One M5 screw on the front of an instrument box pulls the hinged lid onto its gasket. This part links screw and lid. Measure from the centre of its seat, a flat collar 11 mm across around the screw.

- The screw leans 15° away from the box toward its top. Its head is 8.8 mm across.
- The lid has an upright lip, 1.5 mm thick and 116 mm long. The middle of its top edge lies 19.0 mm up along the screw and 9.7 mm toward the box, square to the screw.
- Behind the lip is a channel 3 mm wide and 2.3 mm deep.
- Seven turns, or 5.6 mm, must free the lid with the screw still in its thread. The part then lifts and tips 15° away from the box.
- The gasket needs a pull of about 45 N; design for 100 N.
- It is worked by screwdriver, indoors, for years. Yearly need: 600.

A strip of 2 mm DC01, laser cut and bent, gives a foot under the screw head, an upright and a hook over the lip. It is zinc plated, because paint would wear away under the turning head.

The hook's inside radius is 1.25 mm. A 1.5 mm lip touches it with both corners 1 mm above the hook's centre, since √(0.75² + 1²) = 1.25. It therefore seats the same way despite the 15° lean. The tip reaches about 2 mm below the lip's edge, so a lift of 5.6 mm frees it.

The slot is 5.8 mm wide for the tipping. A 2 mm foot tilted 15° on a 5 mm screw needs 5 / cos 15° + 2 × tan 15° = 5.7 mm. The slot is 15 mm long, which lets the clip shift sideways.

The weakest section is beside the slot, where 16 mm of the 31 mm width remains. At 100 N and a lever of 9.5 mm it bears 950 / 10.7 mm³ = 89 MPa, which soft steel stands.

The model, in CadQuery:

```python
"""Clip. A slotted foot, an upright, and a hook that hangs in the lid's lip."""

import math

import cadquery as cq

BOX = 152.4
SHEET = 1.5
WALL = BOX / 2
LID = 158.4
LID_H = 13.4
TOP = 107.9
LID_R = 1.5
LIP_UP = 1.5
LIP_RISE = 0.8
LIP_Y, LIP_Z = -LID / 2 - 2 * LID_R - SHEET / 2, TOP - LID_H + LIP_UP + LIP_RISE  # middle of the lip's edge
CLAMP_W, CLAMP_LEAN, CLAMP_OUT, CLAMP_Z, TOE, TOE_R = 31, 15, 10.7, 74, 6.5, 3
COLLAR_H = 2
CLIP_T, CLIP_R, SLOT_L, SLOT_W = 2, 1.25, 15, 5.8
HOOK_SINK = 1  # the lip's edge seats this far past the hook's centre
LEAN = math.radians(CLAMP_LEAN)
CLAMP = cq.Plane(
    origin=(0, -WALL - CLAMP_OUT, CLAMP_Z),
    xDir=(1, 0, 0),
    normal=(0, -math.sin(LEAN), math.cos(LEAN)),
)
HOOK = CLAMP.toLocalCoords(cq.Vector(0, LIP_Y, LIP_Z - HOOK_SINK)) - cq.Vector(0, 0, COLLAR_H)

back = HOOK.y - CLIP_R
bend = CLIP_R + CLIP_T  # outer radius of both bends

clip = (
    cq.Workplane("YZ")
    .moveTo(-TOE, 0)
    .lineTo(back - bend, 0)
    .tangentArcPoint((bend, bend))
    .lineTo(back, HOOK.z)
    .tangentArcPoint((2 * CLIP_R, 0))
    .line(0, -HOOK_SINK)
    .line(CLIP_T, 0)
    .line(0, HOOK_SINK)
    .tangentArcPoint((-2 * bend, 0))
    .lineTo(back - CLIP_T, bend)
    .tangentArcPoint((-CLIP_R, -CLIP_R))
    .lineTo(-TOE, CLIP_T)
    .close()
    .extrude(CLAMP_W / 2, both=True)
)
clip = clip.edges("|Z").edges("<Y").fillet(TOE_R)
slot = cq.Workplane("XY").slot2D(SLOT_L, SLOT_W).extrude(CLIP_T)

result = clip.cut(slot)
```
